This plate joins a palletizing robot's welded pedestal to a concrete floor and passes on up to 4 kN·m of tipping in any direction and 1.8 kN·m of twist. From its centre, four closed legs of 100 mm square steel tube stand on it at x ±150, y ±210 mm, and upright 8 mm ribs reach 50 mm outward from the legs' outer faces, at y ±178 on the long sides and x ±118 on the short ones; all are welded on and painted with it. The floor takes M16 anchors good for 10 kN each, whose nuts need a spanner from above, the space on the floor is 600 by 750 mm, and 200 are needed a year.

The plate has to spread a tipping moment into anchors that a spanner can reach between legs and ribs. I use S235, which welds to the tubes without preparation, plasma-cut at 20 mm. The holes are drilled, since plasma cuts none cleanly that is narrower than the plate is thick.

Eight 18 mm holes take the anchors: four at x ±230, y ±65 and four at x ±50, y ±302, all clear of the ribs. Tipping over a long side, the outer pair lies 490 mm from the edge, so even alone it carries 4,000 / (2 × 0.49) = 4.1 kN per anchor. That force acts about 100 mm from the nearest leg corner. Over a strip 150 mm wide it gives some 41 MPa.

The outline is 520 by 670 mm. Its corners are cut back and rounded to 40 mm, since nothing stands there. A 10 mm hole under each leg lets welding gas and water out of the closed tube.

The part in FreeCAD (millimetres):

```python
"""Foot plate."""

import math
import FreeCAD as App
import Part
from FreeCAD import Vector

PED_X = 400
PED_Y = 520
PED_PLATE = 20
TUBE = 100
LEG_X, LEG_Y = (PED_X - TUBE) / 2, (PED_Y - TUBE) / 2
FOOT_CORNERS = [(260, 190, 40), (212, 276, 40), (125, 335, 40)]
ANCHOR_SIDE, ANCHOR_END = (230, 65), (50, 302)


def four(x, y):
    return [(x, y), (-x, y), (-x, -y), (x, -y)]


def outline(corners):
    """A face through rounded corners (x, y, radius)."""
    points, ends, edges = [Vector(x, y, 0) for x, y, r in corners], [], []
    for k, (x, y, r) in enumerate(corners):
        p = points[k]
        a = (points[k - 1] - p).normalize()
        b = (points[(k + 1) % len(points)] - p).normalize()
        half = a.getAngle(b) / 2
        middle = p + (a + b).normalize() * (r / math.sin(half) - r)
        ends.append((p + a * (r / math.tan(half)), middle, p + b * (r / math.tan(half))))
    for k, (start, middle, end) in enumerate(ends):
        edges.append(Part.Arc(start, middle, end).toShape())
        edges.append(Part.LineSegment(end, ends[(k + 1) % len(ends)][0]).toShape())
    return Part.Face(Part.Wire(edges))


def drills(at, d, depth):
    return [Part.makeCylinder(d / 2, depth, Vector(x, y, PED_PLATE - depth)) for x, y in at]


ANCHORS = four(*ANCHOR_SIDE) + four(*ANCHOR_END)

quarter = FOOT_CORNERS + [(-x, y, r) for x, y, r in FOOT_CORNERS[::-1]]
plate = outline(quarter + [(-x, -y, r) for x, y, r in quarter]).extrude(Vector(0, 0, PED_PLATE))

anchors = drills(ANCHORS, 18, PED_PLATE)
leg_drains = drills(four(LEG_X, LEG_Y), 10, PED_PLATE)

result = plate.cut(anchors + leg_drains)
Part.show(result)
```
